Two opposite arms of a heavy quadcopter push inward on the top ring of its centre frame. Please design the member that runs straight across and takes this push. The ring's two sides are parallel, level 6061 tubes, 32 mm outside with a 3 mm wall, and their axes are 1420 mm apart. Measured from the middle of the span, level cross ties of 28 mm outside diameter meet your member square at 200 mm to each side, from both flanks. At full thrust it carries 2.8 kN in compression. Weight matters. The joints are permanent, and the whole frame is later heated to 175 °C. Ten are needed a year.

A slender strut fails by buckling, so that is what I size. In 6061 tube of 28 x 2 mm the second moment is 13,900 mm⁴. With hinged ends and no help from the cross ties, it buckles at π² x 69,000 x 13,900 / 1420² = 4.7 kN, against the 2.8 kN asked. A 25 x 2 tube would buckle at 3.3 kN, which leaves too little for a tube that isn't quite straight. The plain stress is only 17 MPa, so a thicker wall would add weight for little.

The cross ties brace it further.

It is sawn from stock, and each end is notched with a hole saw to the ring's 32 mm. A 3 mm hole, 50 mm from one ring's axis, vents it in welding and in the oven.

The part in build123d (millimetres):

```python
"""Long tie. It runs along x from the axis of one ring side, so the middle of the span is at x = 710; the ring's sides run along z."""

from typing import NamedTuple
from build123d import *

X, Y, Z = Vector(1, 0, 0), Vector(0, 1, 0), Vector(0, 0, 1)
DOWN = (Align.CENTER, Align.CENTER, Align.MAX)
RUNG_TUBE = (32, 3)
BRACE_TUBE = (28, 2)
BREATHER_D, BREATHER_AT = 3, 50  # lets the air out of each tube in welding and ageing
TOP_Z = 1135
INNER_FACE = 710
GRID = 200  # the tie lies this far to one side of the frame's centre


class Member(NamedTuple):
    """A straight tube from node to node. An end is notched to the tube that it meets (diameter, direction), or cut square."""
    tube: tuple
    start: Vector
    end: Vector
    on_start: tuple | None
    on_end: tuple

    @property
    def plane(self):
        along = (self.end - self.start).normalized()
        return Plane(self.start, along, self.on_end[1] - along * along.dot(self.on_end[1]))

    @property
    def notches(self):
        """Each notch in the tube's own coordinates: node, diameter, direction."""
        plane = self.plane
        return [(plane.to_local_coords(node), on[0], plane.to_local_coords(self.start + on[1].normalized()))
                for node, on in ((self.start, self.on_start), (self.end, self.on_end)) if on]

    @property
    def span(self):
        """The tube's two ends; on a tube of its own size the ears of a notch are cut back."""
        trim = [on[0] / 4 if on and on[0] == self.tube[0] else 0 for on in (self.on_start, self.on_end)]
        return trim[0], (self.end - self.start).length - trim[1]


def between(tube, start, end, first, second, way):
    """A member between two parallel tubes."""
    return Member(tube, Vector(start), Vector(end), (first[0], way), (second[0], way))


LONG_TIE = between(BRACE_TUBE, (-INNER_FACE, GRID, TOP_Z), (INNER_FACE, GRID, TOP_Z), RUNG_TUBE, RUNG_TUBE, Y)


def sink(d, depth):
    """A hole down from each current location."""
    Cylinder(d / 2, depth, align=DOWN, mode=Mode.SUBTRACT)


def tube_section(tube, plane):
    with BuildSketch(plane) as section:
        Circle(tube[0] / 2)
        Circle(tube[0] / 2 - tube[1], mode=Mode.SUBTRACT)
    return section.sketch


def breather(tube, start, way):
    """Where a tube that runs from start along way is pierced, and the outward direction there."""
    out = way.cross(Z).normalized()
    return start + way * BREATHER_AT + out * tube[0] / 2, out


def pierce(tube, at, out):
    with Locations(Plane(at, z_dir=out)):
        sink(BREATHER_D, tube[1] + 2)


member = LONG_TIE

first, last = member.span
with BuildPart() as tube:
    extrude(tube_section(member.tube, Plane.YZ.offset(first)), last - first)
    for node, d, way in member.notches:
        with BuildSketch(Plane(node, z_dir=way)):
            Circle(d / 2)
        extrude(amount=4 * d, both=True, mode=Mode.SUBTRACT)
    pierce(member.tube, *breather(member.tube, X * first, X))

result = tube.part
```
